- Fixed stop on the left tine of a robot hand that grips 300 mm silicon wafers by the edge. It carries the rim, centres the wafer and keeps it from riding up.
- Datum: outer front corner of the tine's top face; x forward, y outward, z up, in mm.
- Tine: alumina, 20 wide, 1.2 thick, corner radius 3. An optical fibre needs the strip inboard of y -13.5.
- Two steel inserts, 3.2 across and tapped M1.6, stand 0.5 proud at (-4.5, -10) and (-9, -4.5).
- Gripped wafer: centre (-146, -75), 0.775 thick, edge resting at z 1.25. Contact lies 27° outward of x, seen from that centre. Wafers land 1 to 4 short, toward -x.
- Tine plus finger: 3.5 thick at most, to enter carrier slots.
- Grip 5.4 N; a knock pushes 24 N forward.
- Touch only the wafer's outer 1 mm; no static charge; 80 °C; ISO class 3 air.
- 300 a year, without moulds.

The wafer may be touched only at its rim, so it rests on a ramp that rises outward at 3°. A wafer landing 4 mm short lies 4 x cos 27° = 3.6 mm down the slope; the ramp is 6 mm long.

The wall behind it leans 11° inward over the edge. That turns about 5.4 x tan 11° = 1 N of the grip into a downward push. The wall is flat, since it meets a round wafer at one spot. Its lean is an undercut, which needs a dovetail cutter ground to 82°, held square to the ramp. A straight end mill can't reach into so sharp a corner, however the blank is tilted.

Static-dissipative PEEK is softer than silicon, stands 80 °C and doesn't trap charge on its surface. The alumina insulates it, so its charge leaves through the wafer, which also rests on grounded supports at its rear edge. At 300 a year without moulds it is milled from plate.

The height of 2.25 mm reaches 0.2 mm above the wafer and makes 3.45 mm with the tine. Two seats, 3.25 mm across and 0.55 mm deep, fit over the inserts, which take a knock at 24 / (2 x 3.2 x 0.5) = 7.5 MPa. The countersinks let the M1.6 heads lie 0.05 mm under the top.

The model, in build123d:

```python
"""Left finger."""

from math import radians, tan
from build123d import *

CLEAR = {1.6: 1.8, 2: 2.2, 2.5: 2.9, 3: 3.4, 4: 4.5}
SINK_D = {1.6: 3.6, 2: 4.5, 2.5: 5.5, 3: 6.7}  # where a head's cone meets the plane of its top: ISO 15065 for ISO 7046
BOND = 0.05  # play of the seats over the inserts, across and in depth
WAFER_R, WAFER_T = 150, 0.775
WAFER_X = 270  # its centre when gripped
SEAT = 9  # underside of the blade at its root, where it is thicker than at the tine; counted from the robot's wrist, as are WAFER_X and TIP_X
BLADE_T = 2.5
BLADE_TOP = SEAT + BLADE_T
TIP_X = 416
TIP_R = 3
TINE_OUT = 75
RAMP_SLOPE = 3  # degrees
WAFER_Z = BLADE_TOP + 1.25  # sag takes 0.33 of this at rest and 0.66 on a lift of 1 g, the film over the fibre 0.1; the rest is for bow and warp
FINGER_ANGLE = 27
FINGER_W, FINGER_H, FINGER_RAMP, FINGER_R = 13, 2.25, 6, 1
FINGER_WALL = 82  # degrees from the ramp: it leans over the wafer's edge and holds it down
FINGER_SCREW = 1.6
FINGER_SCREW_SUNK = 0.05
FINGER_HOLES = ((-4.5, -10), (-9, -4.5))  # from the left tip's outer corner
INSERT_D = 3.2
INSERT_PROUD = 0.5
INSERT_HOLE_D = INSERT_D + BOND
INSERT_SEAT_DEPTH = INSERT_PROUD + BOND
FINGER_AT = (TIP_X, TINE_OUT, BLADE_TOP)


def corners(builder, convex):
    """The sharp corners of a sketch in the making that point outward, or inward."""
    sketch, found = builder.sketch_local, []
    for vertex in sketch.vertices():
        spot = Vector(vertex)
        ways = [edge.tangent_at(end) * (1 - 2 * end) for edge in sketch.edges() for end in (0, 1) if (edge @ end - spot).length < 1e-4]
        middle = ways[0] + ways[1]
        if middle.length > 0.02 and any(face.is_inside(spot + middle.normalized() * 0.05) for face in sketch.faces()) == convex:
            found.append(vertex)
    return found


def ramp_plane(angle, origin):
    """The ramp of a piece that stands at origin: it passes under the gripped wafer's edge at that angle, and its x runs up the slope."""
    return Plane(Pos(Vector(WAFER_X, 0, WAFER_Z) - origin) * Rot(Z=angle) * Pos(WAFER_R) * Rot(Y=-RAMP_SLOPE))


WALL_FOOT = WAFER_T / 2 * (1 / tan(radians(FINGER_WALL / 2)) - 1)  # up the ramp from there, for the wall to touch the wafer's round edge


def finger_outline():
    with BuildSketch() as plan:
        RectangleRounded(3 * FINGER_W, FINGER_W, TIP_R, align=Align.MAX)
        with Locations((WAFER_X - TIP_X, -TINE_OUT)):
            Rectangle(2 * (WAFER_R - FINGER_RAMP), WAFER_R, rotation=FINGER_ANGLE, mode=Mode.SUBTRACT)
        fillet(corners(plan, convex=True), FINGER_R)
    return plan.sketch


ramp, high = ramp_plane(FINGER_ANGLE, FINGER_AT), 2 * FINGER_H
with BuildPart() as finger:
    extrude(finger_outline(), amount=FINGER_H)
    with BuildSketch(Plane(ramp.origin, ramp.x_dir, -ramp.y_dir)):
        Polygon((-2 * FINGER_RAMP, 0), (WALL_FOOT, 0), (WALL_FOOT - high / tan(radians(FINGER_WALL)), high), (-2 * FINGER_RAMP, high), align=None)
    extrude(amount=2 * FINGER_W, both=True, mode=Mode.SUBTRACT)
    with Locations(*[(x, y, FINGER_H) for x, y in FINGER_HOLES]):
        CounterSinkHole(CLEAR[FINGER_SCREW] / 2, SINK_D[FINGER_SCREW] / 2 + FINGER_SCREW_SUNK, counter_sink_angle=90)
    with Locations(*FINGER_HOLES):
        Hole(INSERT_HOLE_D / 2, INSERT_SEAT_DEPTH)

result = finger.part
```
